The last piece of a robot arm offers tools a standard ISO 9409-1-50-4-M6 face and closes the arm's end against dust and splashes (IP54). Heights count from the tool face toward the arm: at 12 mm it meets a tubular body of 81 mm outside and 62 mm bore, with eight M3 threads on a 73 mm circle, the first at 22.5 degrees, and a hole for a 3 mm pin on that circle at 31 degrees; round the body lies a soft light ring, 81 to 85 mm across, that needs pressing by the same face. Inside, a circuit board stands on three M3 standoffs at 21 mm radius, at 90, 210 and 330 degrees, with their feet at 11.5 mm. Lamps under the board shine into the light ring through eight windows in the body's end, 10 mm wide, from 12 to 17 mm, one every 45 degrees from 0. The standoff at 210 degrees brings the earth wire, and the flange must pass the earth on to the tool through the M6 screws. Tools load it with up to 70 N m in twist or tilt, and 1,000 are built a year.

Nearly every seat here is round and on one axis, so the flange is turned from 6061-T6, then drilled and tapped from both sides and anodised. Anodising insulates, so the M6 threads and the earthed standoff's thread and spot face are masked.

The standard sets the front: a 63 mm spigot, a 31.5 mm recess 6 mm deep, four M6 on a 50 mm circle and a 6 mm pin hole. Around the recess the flange is 13 mm thick, so all these holes stay blind and nothing leaks through them.

The rim is 84 mm across and 5.5 mm thick. Eight M3 screws sit in it outside the spigot, with their heads sunk where no tool can touch them. A tilt of 70 N m pulls the most loaded one with 4 × 70 / (8 × 0.073) = 480 N. The same rim presses the light ring.

A raised collar of 61.95 mm centres the flange in the 62 mm bore, and a 3 mm pin clocks it. Spot faces 1.5 mm deep bring the standoffs to their height.

CAD program (FreeCAD, mm):

```python
"""Tool flange."""

import math

import FreeCAD as App
import Part
from FreeCAD import Vector

PITCH = {2: 0.4, 3: 0.5, 4: 0.7, 5: 0.8, 6: 1, 8: 1.25, 10: 1.5}
CLEAR = {2: 2.4, 3: 3.4, 4: 4.5, 5: 5.5, 6: 6.6, 8: 9, 10: 11}
COUNTERBORE = {3: 6, 4: 7.5, 5: 9, 6: 11, 8: 14}
SLIP = 0.05  # play of a pilot or a bonded seat, on the diameter
LEAD = 0.5  # lead-in chamfer
RUN_OUT = 3  # pitches drilled past a thread
DRILL_POINT = 140
PILOT_R = 32
TOOL_SPIGOT, TOOL_RECESS, TOOL_BOLT_R, TOOL_PIN = (63, 6.5), (31.5, 6), 25, 6  # ISO 9409-1-50-4-M6
TOOL_THREAD, TOOL_R, TOOL_T = 8.5, 42, 13
TOOL_SCREWS, TOOL_HEAD_Z = (8, 3, 10, 36.5), 9.5
TOOL_PILOT, DOWEL, TOOL_DOWEL_ANGLE = (3, 2.5), (3, 6), 31
IO_PILLARS = (3, 210, 21, 5)
IO_SINK = 1.5  # the pillars stand in spot faces, which brings the lamps under the board level with their windows


def polar(radius, angle):
    return Vector(radius * math.cos(math.radians(angle)), radius * math.sin(math.radians(angle)), 0)


def ring_of(count, radius, first=None):
    """Points on a bolt circle; unless told otherwise they straddle the x axis."""
    first = 180 / count if first is None else first
    return [polar(radius, first + k * 360 / count) for k in range(count)]


def section(corners):
    """Half section of a round piece from (r, z) or (r, z, chamfer)."""
    points = []
    for before, here, after in zip(corners[-1:] + corners[:-1], corners, corners[1:] + corners[:1]):
        p = Vector(here[0], 0, here[1])
        if len(here) == 3:
            points += [p + (Vector(q[0], 0, q[1]) - p).normalize() * here[2] for q in (before, after)]
        else:
            points.append(p)
    return Part.Face(Part.makePolygon(points + points[:1]))


def revolved(face):
    return face.revolve(Vector(0, 0, 0), Vector(0, 0, 1), 360)


def point_of(d):
    return d / 2 / math.tan(math.radians(DRILL_POINT / 2))


def stepped_hole(d, depth, pilot, pilot_depth):
    """A hole downward from z = 0 whose drilled pilot goes on deeper."""
    return revolved(section([(0, 0), (d / 2, 0), (d / 2, -depth), (pilot / 2, -depth), (pilot / 2, -pilot_depth),
                             (0, -pilot_depth - point_of(pilot))]))


def tapped(d, depth):
    return stepped_hole(d, depth, d - PITCH[d], depth + RUN_OUT * PITCH[d])


def reamed(d, depth):
    return stepped_hole(d, depth, d - 0.2, depth + 1)


def upward(hole):
    return hole.rotated(Vector(0, 0, 0), Vector(1, 0, 0), 180)


TOOL_BOLTS = ring_of(4, TOOL_BOLT_R)
TOOL_SCREW_POINTS = ring_of(TOOL_SCREWS[0], TOOL_SCREWS[3])
TOOL_DOWEL = polar(TOOL_SCREWS[3], TOOL_DOWEL_ANGLE)
IO_POINTS = ring_of(IO_PILLARS[0], IO_PILLARS[2], IO_PILLARS[1])
IO_FOOT = TOOL_T - IO_SINK


def tool_flange_section():
    (spigot, h), (recess, depth) = TOOL_SPIGOT, TOOL_RECESS
    pilot, wall, top = PILOT_R - 1 - SLIP / 2, TOOL_PILOT[0], TOOL_T - 1 + TOOL_PILOT[1]
    return section([(0, depth), (recess / 2, depth), (recess / 2, 0, LEAD), (spigot / 2, 0, LEAD), (spigot / 2, h), (TOOL_R, h, 2), (TOOL_R, TOOL_T - 1),
                    (pilot, TOOL_T - 1), (pilot, top, 0.3), (pilot - wall, top, 0.3), (pilot - wall, TOOL_T), (0, TOOL_T)])


def make_tool_flange():
    flange = revolved(tool_flange_section())
    holes = [upward(tapped(6, TOOL_THREAD - 1)).translated(p) for p in TOOL_BOLTS]
    holes.append(upward(reamed(TOOL_PIN + 0.01, 6.5)).translated(Vector(TOOL_BOLT_R, 0, 0)))
    for p in TOOL_SCREW_POINTS:
        holes.append(Part.makeCylinder(CLEAR[3] / 2, TOOL_T + 1, p))
        holes.append(Part.makeCylinder(COUNTERBORE[3] / 2, TOOL_HEAD_Z, p))
    for p in IO_POINTS:
        foot = p + Vector(0, 0, IO_FOOT)
        holes.append(Part.makeCylinder(COUNTERBORE[4] / 2, IO_SINK + 1, foot))
        holes.append(tapped(3, 5.5).translated(foot))
    holes.append(reamed(DOWEL[0] - 0.02, DOWEL[1] / 2).translated(TOOL_DOWEL + Vector(0, 0, TOOL_T - 1)))
    for hole in holes:
        flange = flange.cut(hole)
    return flange


result = make_tool_flange()
Part.show(result)
```
